This visible cover closes the upper body of an indoor robot, 300 a year. The datum is the robot's centreline at the wheels' axis; heights count from the cover's top. A deck 462 mm wide, from 306 ahead to 349 behind, comes to rest 1 mm above it and has 20 mm holes 189 to each side and 82 behind. Two ribs under the deck, 96 to each side, run from 226 ahead to 274 behind and then hang 15 mm below the cover's top. A column 200 x 44, its back 311 ahead, stands flush with the bowed front on a foot 190 wide that passes through the cover from 345 to 258 ahead. Below lies a plate, its upper face 28 down; from 40 down a scanner looks out. Four posts with 58 mm flanges pass through, 150 to each side, 205 ahead and 220 behind. Battery and boards between them are serviced from above, and the plate's four M8 screws, 157 to each side and 266 ahead, 62 to each side and 306 behind, are reached through it.

A shallow ring of 464 x 706 x 40 in one piece suits thermoforming: 3 mm ABS drawn into a hollow tool, which gives the outer face its exact shape. The walls lean 1.5 degrees to release, and the top edge is rounded at 5 mm. Under the column that rounding shrinks to 1 mm, so that the column's front meets the cover without a dip. A drawn sheet can't fill a sharp edge, and by vacuum alone 3 mm ABS would round it at about 3 mm, and the dip would be back. Compressed air therefore presses the sheet into the tool, which is of aluminium and has a pressure box over it.

The deck leaves 1 mm, too little for a screw head. Two screws therefore sit ahead of the deck and two under its 20 mm holes. Behind the rear posts the deck has no holes, so the last two stand in a well 10 mm deep, with walls at 20 degrees so that the sheet can follow.

The openings are routed after forming. One large opening takes the posts, the deck's ribs and the service way together and runs forward round the column's foot; four 26 mm holes lead to the plate's screws.

CAD program (CadQuery, mm):

```python
"""Surround. Ahead is -y, from the wheels' axis; z counts from the floor, with the cover's top at 304."""

import math
import cadquery as cq

SIDES = (1, -1)  # left, right


def both(*points):
    """The points on the left, then their mirror images on the right."""
    return [(side * x, y) for side in SIDES for x, y in points]


def tan(degrees):
    return math.tan(math.radians(degrees))


SURROUND_PLAN = (464, 706, 88, 3500, 1500, -3)
COVER_WALL = 3
DRAFT = 1.5  # the walls lean in for the forming tool
SURROUND_Z, SURROUND_TOP, SURROUND_R = 264, 304, 5
SEAT_R, SEAT_LOW = 1, 0.05  # under the column: the edge's radius, for pressure forming; a hair below the top, so that it crosses the rim's rounding cleanly
WELL_W, WELL_L, WELL_Y, WELL_Z, WELL_DRAFT = 80, 40, 312, 294, 20  # sinks the surround's rear screws under the deck
SURROUND_SCREWS = both((121, -331), (189, 82))
WELL_SCREWS = both((20, WELL_Y))
SERVICE_WAYS = [(224, -230, 230), (350, -125, 140)]  # width, front, back: over the boards, battery and idlers; over the units beside them
PILLARS = both((157, -266), (62, 306))
PILLAR_ACCESS_D = 26
JACKS = both((150, -205)) + both((150, 220))
POST_FLANGE_D = 58
RIB_Y = 24
RIB_L = 500
COLUMN_W = 200
COLUMN_BACK = -311
COLUMN_FRONT = -355
COLUMN_R = 13
FOOT_W, FOOT_FRONT, FOOT_BACK, FOOT_R = 190, -345, -258, 12
FOOT_Y = (FOOT_FRONT + FOOT_BACK) / 2
FOOT_L = FOOT_BACK - FOOT_FRONT


def outline(plan, inset=0, z=0):
    """The bowed plan of the base: eight tangent arcs."""
    wide, long, corner, side_r, end_r, middle = plan
    side_c, end_c = cq.Vector(wide / 2 - side_r, 0), cq.Vector(0, long / 2 - end_r)
    apart, way = (end_c - side_c).Length, (end_c - side_c).normalized()
    along = ((side_r - corner) ** 2 - (end_r - corner) ** 2 + apart ** 2) / (2 * apart)
    centre = side_c + way * along + cq.Vector(-way.y, way.x) * math.sqrt((side_r - corner) ** 2 - along ** 2)
    start, mid, end = (centre + v.normalized() * (corner - inset) for v in (centre - side_c, cq.Vector(1, 1), centre - end_c))

    def at(point, i, j):
        return point.x * i, point.y * j + middle

    return (
        cq.Workplane("XY", origin=(0, 0, z))
        .moveTo(*at(start, 1, -1))
        .threePointArc((wide / 2 - inset, middle), at(start, 1, 1))
        .threePointArc(at(mid, 1, 1), at(end, 1, 1))
        .threePointArc((0, middle + long / 2 - inset), at(end, -1, 1))
        .threePointArc(at(mid, -1, 1), at(start, -1, 1))
        .threePointArc((inset - wide / 2, middle), at(start, -1, -1))
        .threePointArc(at(mid, -1, -1), at(end, -1, -1))
        .threePointArc((0, middle - long / 2 + inset), at(end, 1, -1))
        .threePointArc(at(mid, 1, -1), at(start, 1, -1))
        .close()
    )


def swept(plan, points, radius):
    """The solid within a drafted side line (inset, z) that runs round a plan; its top edge is rounded."""
    (foot, low), (rim, high) = points
    core = rim + 15
    t = radius * tan((90 - DRAFT) / 2)  # from the corner to the rounding's ends
    lean = math.radians(DRAFT)
    body = outline(plan, core, low).extrude(high - low)
    for arc in outline(plan).edges().vals():
        centre, r = arc.arcCenter(), arc.radius()
        out, angle = arc.positionAt(0.5) - centre, arc.Length() / r
        start = math.atan2(out.y, out.x) - angle / 2
        plane = cq.Plane(
            origin=(centre.x, centre.y, 0),
            xDir=(math.cos(start), math.sin(start), 0),
            normal=(math.sin(start), -math.cos(start), 0),
        )
        side = (
            cq.Workplane(plane)
            .moveTo(r - foot, low)
            .lineTo(r - rim + t * math.sin(lean), high - t * math.cos(lean))
            .tangentArcPoint((r - rim - t, high), relative=False)
            .lineTo(r - core, high)
            .lineTo(r - core, low)
            .close()
            .revolve(math.degrees(angle), (0, 0, 0), (0, 1, 0))
        )
        body = body.union(side)
    return body


def surround_body(wall=0, below=0):
    """The surround's outside, or with a wall the room within it."""
    top, floor = SURROUND_TOP - wall, WELL_Z - wall
    grown = wall * tan((90 - WELL_DRAFT) / 2)
    line = [(wall + (z - SURROUND_Z) * tan(DRAFT), z) for z in (SURROUND_Z - below, top)]

    # flush under the column
    seat = (
        cq.Workplane("XY", origin=(0, 0, top if wall else top - SEAT_LOW))
        .placeSketch(column_outline(wall))
        .extrude(-SURROUND_R)
    )
    rim = seat.faces(">Z").edges()
    seat = rim.chamfer(0.5) if wall else rim.fillet(SEAT_R)

    well = (
        cq.Workplane(cq.Plane((0, WELL_Y, top), (1, 0, 0), (0, 0, -1)))
        .placeSketch(cq.Sketch().rect(WELL_W + 2 * grown, WELL_L + 2 * grown).vertices().fillet(18 + grown))
        .extrude(top - floor, taper=WELL_DRAFT)
    )
    body = swept(SURROUND_PLAN, line, SURROUND_R - wall).cut(well)
    well_rim = body.faces(">Z").val().innerWires()[0].Edges()
    body = body.newObject(well_rim).fillet(SURROUND_R - wall)
    well_floor = cq.selectors.BoxSelector(
        (-WELL_W, WELL_Y - WELL_L, floor - 0.1), (WELL_W, WELL_Y + WELL_L, floor + 0.1)
    )
    body = body.edges(well_floor).fillet(3 + wall)
    return body.union(seat)


def surround_openings():
    (x, front), (_, back), r = JACKS[0], JACKS[2], POST_FLANGE_D / 2 + 2
    deep = 4 * COVER_WALL
    openings = (
        cq.Workplane("XY", origin=(0, 0, SURROUND_TOP - deep / 2))
        .pushPoints(PILLARS)
        .circle(PILLAR_ACCESS_D / 2)
        .extrude(deep)
    )
    for y, width, length, corner in (
        ((front + back) / 2, 2 * (x + r), back - front + 2 * r, r),
        (RIB_Y, SERVICE_WAYS[0][0] + 12, RIB_L + 8, 12),
        (FOOT_Y, FOOT_W + 8, FOOT_L + 2, FOOT_R + 4),
        (FOOT_BACK, SERVICE_WAYS[0][0] + 12, 70, 12),  # the column's leads are laid in from above
    ):
        openings = openings.union(
            cq.Workplane("XY", origin=(0, y, SURROUND_TOP))
            .box(width, length, deep)
            .edges("|Z")
            .fillet(corner)
        )
    return openings


def column_outline(inset=0):
    """A flat back, two short sides, and a front that is bowed like the surround's."""
    x, back, front = COLUMN_W / 2 - inset, COLUMN_BACK - inset, COLUMN_FRONT + inset
    edge = front + x ** 2 / (2 * SURROUND_PLAN[4])
    return (
        cq.Sketch()
        .segment((x, edge), (x, back))
        .segment((-x, back))
        .segment((-x, edge))
        .arc((-x, edge), (0, front), (x, edge))
        .assemble()
        .vertices("<Y")
        .fillet(COLUMN_R - inset)
        .reset()
        .vertices(">Y")
        .fillet(3.5 - inset)
        .reset()
    )


screw_holes = (
    cq.Workplane("XY", origin=(0, 0, SURROUND_Z))
    .pushPoints(SURROUND_SCREWS + WELL_SCREWS)
    .circle(5.5 / 2)
    .extrude(SURROUND_TOP - SURROUND_Z)
)

result = (
    surround_body()
    .cut(surround_body(COVER_WALL, 1))
    .cut(surround_openings())
    .cut(screw_holes)
)
```
